- Carries drive from a motor pinion to a larger wheel in a small gripper head.
- Pinion: stainless steel, module 0.5, 20 teeth, 20 degree pressure angle. Wheel: aluminium 7075, 48 teeth, 3 mm face. Their axes are 28 mm apart; this gear's axis lies on the line between them, 10.5 mm from the pinion's.
- It turns on a fixed stainless stud, 4.98 mm in diameter, between shoulders 3.15 mm apart.
- Tooth force at a motor stall: 24 N. Speed up to 840 rpm, in both directions, with frequent reversals.
- Play matters: the whole train may have 1 degree at the wheel.
- Greased once a year, dry room; 1,000 a year.

The centres fix the tooth count: 10.5 mm from a 20-tooth pinion at module 0.5 gives 22 teeth, and 22 with 48 gives the remaining 17.5 mm.

Phosphor bronze runs on the stainless stud without a separate bush. Both mesh forces push the gear the same way, so the bore carries 48 N, or 48 / (5 x 2.7) = 3.6 MPa, which suits yearly grease. In the teeth a stall gives 24 / (3 x 0.5 x 0.33) = 48 MPa.

The blank is turned from bar, reamed to 5.01 mm and hobbed on that bore, so the teeth run true to it. The clearance of 0.03 mm counts double at the wheel, hence the close bore. The teeth are thinned by only 0.015 mm for the same reason. A 3 mm face leaves 0.15 mm of end play. One end of the bore has a 0.3 mm lead-in for the stud.

The part in FreeCAD (millimetres):

```python
"""Idler."""

import math
import FreeCAD as App
import Part
from FreeCAD import Vector

LEAD_IN = 0.3
MODULE = 0.5
IDLER_TEETH = 22
BACKLASH = 0.015
GEAR_FACE = 3
IDLER_BORE = 5.01


def seat(part, d, z0, z1):
    """A fitting hole from its mouth z0 to z1, with a lead-in."""
    mouth = Vector(0, 0, z0)
    way = Vector(0, 0, 1 if z1 > z0 else -1)
    bore = Part.makeCylinder(d / 2, abs(z1 - z0), mouth, way)
    lead_in = Part.makeCone(d / 2 + LEAD_IN, d / 2, LEAD_IN, mouth, way)
    return part.cut(bore).cut(lead_in)


def polar(r, angle):
    return Vector(r * math.cos(math.radians(angle)), r * math.sin(math.radians(angle)), 0)


def gear_outline(module, teeth, backlash=BACKLASH):
    """20 degree involute teeth, one centred on +x."""
    pitch, pressure = module * teeth / 2, math.radians(20)
    base, tip, root = pitch * math.cos(pressure), pitch + module, pitch - 1.25 * module
    involute = lambda a: math.tan(a) - a
    half = lambda r: math.degrees((math.pi * module / 2 - backlash) / (2 * pitch) + involute(pressure) - involute(math.acos(min(base / r, 1))))
    edges = []
    for k in range(teeth):
        mid, following = 360 * k / teeth, 360 * (k + 1) / teeth
        rise, fall = ([polar(r, mid + side * half(r)) for r in (root, max(root, base), pitch, tip)] for side in (-1, 1))
        if base > root:
            edges.append(Part.LineSegment(rise[0], rise[1]).toShape())
        edges += [Part.Arc(*rise[1:]).toShape(),
                  Part.Arc(rise[3], polar(tip, mid), fall[3]).toShape(),
                  Part.Arc(*fall[:0:-1]).toShape()]
        if base > root:
            edges.append(Part.LineSegment(fall[1], fall[0]).toShape())
        edges.append(Part.Arc(fall[0], polar(root, (mid + following) / 2), polar(root, following - half(root))).toShape())
    return Part.Face(Part.Wire(edges))


idler = gear_outline(MODULE, IDLER_TEETH).extrude(Vector(0, 0, GEAR_FACE))
idler = seat(idler, IDLER_BORE, GEAR_FACE, 0)

result = idler
Part.show(result)
```
